We need the piece that closes the back of a 90 mm joint motor, holds the rotor's rear bearing and carries the customer's driver boards. Heights run forward from the board's plane.

- Drum: 90 across, bore 87.8, rear face at 5.5, M3 threads on a 92 circle at 22.5° and every 45°, in round ribs 5 across. A bulge for the leads at 90° reaches 47.5 from the axis and is 11 wide at its top.
- Bearing: 15 across, 3.6 to 7.6, free to slide; behind it a wave washer 14.8 across, 0.5 high when fitted, pushing with 8 N.
- Rotor shaft end: 10 across, reaching back to 3, with a 6 mm encoder magnet to 2.5 that the board must see. Spokes turn from 8 upward.
- Boards: M2 points on 33, 44 and 52 circles at 45° and every 90°; the 44 ones take 4 mm posts with 3 mm studs. M2.5 points on a 43 circle at 30°, 150° and 270°.
- Five leads come down at 90° in a 10 mm channel and must leave rearward.

-20 to 80 °C; 1,500 a year.

The bearing must run true to the drum, so an 87.79 mm spigot centres the cover, with 0.01 mm of play. It is turned and milled from 6061-T6.

The bearing's seat is 15.01 mm, so the washer can push the ring along. A lip with a 13 mm opening holds the washer and lets the magnet show.

Most of the plate is only 1.2 mm thick. A rear ring, 55 mm outside and 49 inside, stiffens it and takes the M2 holes on the 52 circle. Inside the ring, four arms 4.5 mm wide carry the hub. They are 3 mm thick under the posts, the full length of the studs, and 2 mm nearer the hub. Three lugs take the M2.5 holes; two lean on arms.

The windows between the arms save mass and let the leads out. A groove inside leads them there from a 10 mm gap in the spigot.

CAD program (build123d, mm):

```python
"""Rear cover."""

from math import cos, radians, sin, sqrt, tan
from build123d import *

EDGE = 0.3  # edge break and lead-in
SLIDE_PLAY = 0.01
PILOT_PLAY = 0.01  # of the spigot in the drum's bore
BOND_LINE = 0.03
DRUM_D = 90
DRUM_REAR = 5.5
DRUM_BORE = 87.8
RIBS, RIB_D, RIB_CIRCLE, RIB_AT = 8, 5, 92, 22.5  # the drum's ribs, with M3 threads for the cover's screws
BLEND_R = 3.5
BULGE_TOP, BULGE_W, BULGE_H, BULGE_SLOPE, BULGE_R = 47.5, 11, 5, 60, 1
CHANNEL_W = 10
ROTOR_BEARING = (10, 15, 4)  # 6700
COVER_REAR, COVER_BOSS_REAR, COVER_BOSS_D, OPENING_D = 4, 2.5, 55, 49
COVER_FRONT, COVER_FLOOR, SPIGOT_BORE = 7, 5.2, 85.4
COVER_HUB_D, COVER_LIP_D, COVER_LIP = 18, 13, 0.6
ARMS, ARM_W, ARM_AT, WINDOW_R = 4, 4.5, 45, 2.2
ARM_REAR, ARM_STEP_D = 5, 37  # the arms are thicker under the posts
LUGS, LUG_W, LUG_CIRCLE, LUG_AT, LUG_THREAD = 3, 5, 43, 30, 2.5
POST_CIRCLE, SENSOR_CIRCLE, CAP_CIRCLE, BOARD_THREAD = 44, 33, 52, 2  # for the optional driver and its cap
POST_L = 4
COVER_HOLE_D = 3.2
PHASE_D = 1.4
LEAD_BEND = 3 * PHASE_D
SLEEVE_H = 2
SLEEVE_X = -1.3
GROOVE_TOP = 31
LEADS_INSIDE, LEADS_OUTSIDE = COVER_FLOOR + BOND_LINE + SLEEVE_H / 2, COVER_BOSS_REAR - BOND_LINE - SLEEVE_H / 2
LEADS_DROP = LEADS_INSIDE - LEADS_OUTSIDE
LEADS_SLANT = sqrt((2 * LEAD_BEND) ** 2 - LEADS_DROP ** 2)
WAVE_REAR = COVER_BOSS_REAR + COVER_LIP
COVER_SECTION = [
    (COVER_LIP_D, COVER_BOSS_REAR), (COVER_LIP_D, WAVE_REAR), (ROTOR_BEARING[1] + SLIDE_PLAY, WAVE_REAR),
    (ROTOR_BEARING[1] + SLIDE_PLAY, COVER_FRONT, EDGE), (DRUM_BORE - PILOT_PLAY, COVER_FRONT, EDGE), (DRUM_BORE - PILOT_PLAY, COVER_REAR),
    (COVER_BOSS_D, COVER_REAR), (COVER_BOSS_D, COVER_BOSS_REAR)]
UP = (Align.CENTER, Align.CENTER, Align.MIN)


def polar(radius, angle):
    return radius * cos(radians(angle)), radius * sin(radians(angle))


def on_circle(diameter, count, start=0):
    return [polar(diameter / 2, start + k * 360 / count) for k in range(count)]


RIB_SPOTS = on_circle(RIB_CIRCLE, RIBS, RIB_AT)
POST_SPOTS = on_circle(POST_CIRCLE, ARMS, ARM_AT)
SENSOR_SPOTS = on_circle(SENSOR_CIRCLE, ARMS, ARM_AT)
CAP_SPOTS = on_circle(CAP_CIRCLE, ARMS, ARM_AT)
LUG_SPOTS = on_circle(LUG_CIRCLE, LUGS, LUG_AT)


def at_height(spots, z):
    return [(x, y, z) for x, y in spots]


def chamfered(section):
    """The corners of a turned section as (radius, height), with its chamfers cut."""
    corners, points = [Vector(row[0] / 2, row[1]) for row in section], []
    for k, row in enumerate(section):
        neighbours = corners[k - 1], corners[(k + 1) % len(corners)]
        points += [corners[k] + (n - corners[k]).normalized() * row[2] for n in neighbours] if len(row) > 2 else [corners[k]]
    return [(p.X, p.Y) for p in points]


def half_section(section):
    with BuildSketch(Plane.XZ) as sketch:
        with BuildLine():
            Polyline(chamfered(section), close=True)
        make_face()
    return sketch.sketch


def corners_on(sketch, diameter):
    return [v for v in sketch.vertices() if abs(Vector(v).length - diameter / 2) < 0.01]


def drum_outline():
    """The drum with its eight ribs and the cable bulge."""
    with BuildSketch() as sketch:
        Circle(DRUM_D / 2)
        with Locations(RIB_SPOTS):
            Circle(RIB_D / 2)
        with Locations((0, BULGE_TOP)):
            Trapezoid(BULGE_W + 2 * BULGE_H / tan(radians(BULGE_SLOPE)), BULGE_H, BULGE_SLOPE, align=(Align.CENTER, Align.MAX))
        fillet([v for v in corners_on(sketch, DRUM_D) if abs(v.Y) > 1], BLEND_R)
        fillet(sketch.vertices().group_by(Axis.Y)[-1], BULGE_R)
    return sketch.sketch


def lead_groove():
    with BuildSketch() as sketch:
        with Locations((SLEEVE_X + LEADS_SLANT, GROOVE_TOP)):
            RectangleRounded(CHANNEL_W, GROOVE_TOP - OPENING_D / 2 + CHANNEL_W / 2, WINDOW_R, align=(Align.CENTER, Align.MAX))
    return sketch.sketch


def cover_windows():
    """Four windows between the arms; two lugs lean on an arm, the third stands alone."""
    with BuildSketch() as sketch:
        Circle(OPENING_D / 2)
        Circle(COVER_HUB_D / 2, mode=Mode.SUBTRACT)
        with PolarLocations(0, ARMS // 2, ARM_AT, 180):
            Rectangle(COVER_BOSS_D, ARM_W, mode=Mode.SUBTRACT)
        with PolarLocations(LUG_CIRCLE / 2 + LUG_W, LUGS, LUG_AT):
            SlotCenterToCenter(2 * LUG_W, LUG_W, mode=Mode.SUBTRACT)
        for lug, arm in ((LUG_AT, ARM_AT), (180 - ARM_AT, 180 - LUG_AT)):
            inner, outer = (LUG_CIRCLE - LUG_W) / 2, COVER_BOSS_D / 2
            with BuildLine():
                CenterArc((0, 0), inner, lug, arm - lug)
                Polyline(polar(inner, arm), polar(outer, arm), polar(outer, lug), polar(inner, lug))
            make_face(mode=Mode.SUBTRACT)
        offset(amount=-WINDOW_R)
        offset(amount=WINDOW_R)
    return sketch.sketch


with BuildPart() as part:
    extrude(Pos(Z=COVER_REAR) * drum_outline(), DRUM_REAR - COVER_REAR)
    Cylinder(OPENING_D / 2, COVER_FRONT, align=UP, mode=Mode.SUBTRACT)
    revolve(half_section(COVER_SECTION), Axis.Z)
    # Inside, the plate is thinned, and a way is cut for the leads.
    with BuildSketch(Plane.XY.offset(COVER_FLOOR)):
        Circle(SPIGOT_BORE / 2)
        Circle(COVER_BOSS_D / 2, mode=Mode.SUBTRACT)
        add(lead_groove())
    extrude(amount=COVER_FRONT - COVER_FLOOR, mode=Mode.SUBTRACT)
    with Locations((0, SPIGOT_BORE / 2, DRUM_REAR)):
        Box(CHANNEL_W, CHANNEL_W, COVER_FRONT - DRUM_REAR, align=UP, mode=Mode.SUBTRACT)
    # Outside, the arms lie deeper than ring and hub.
    for d, floor in ((OPENING_D, POST_L), (ARM_STEP_D, ARM_REAR)):
        with BuildSketch():
            Circle(d / 2)
            Circle(COVER_HUB_D / 2, mode=Mode.SUBTRACT)
        extrude(amount=floor, mode=Mode.SUBTRACT)
    revolve(half_section([(OPENING_D, COVER_BOSS_REAR), (OPENING_D + 2 * EDGE, COVER_BOSS_REAR), (OPENING_D, COVER_BOSS_REAR + EDGE)]),
            Axis.Z, mode=Mode.SUBTRACT)
    extrude(cover_windows(), COVER_FRONT, dir=(0, 0, 1), mode=Mode.SUBTRACT)
    for spots, d in ((RIB_SPOTS, COVER_HOLE_D), (POST_SPOTS + SENSOR_SPOTS + CAP_SPOTS, BOARD_THREAD), (LUG_SPOTS, LUG_THREAD)):
        with Locations(at_height(spots, COVER_FRONT)):
            Hole(d / 2)

result = part.part
```
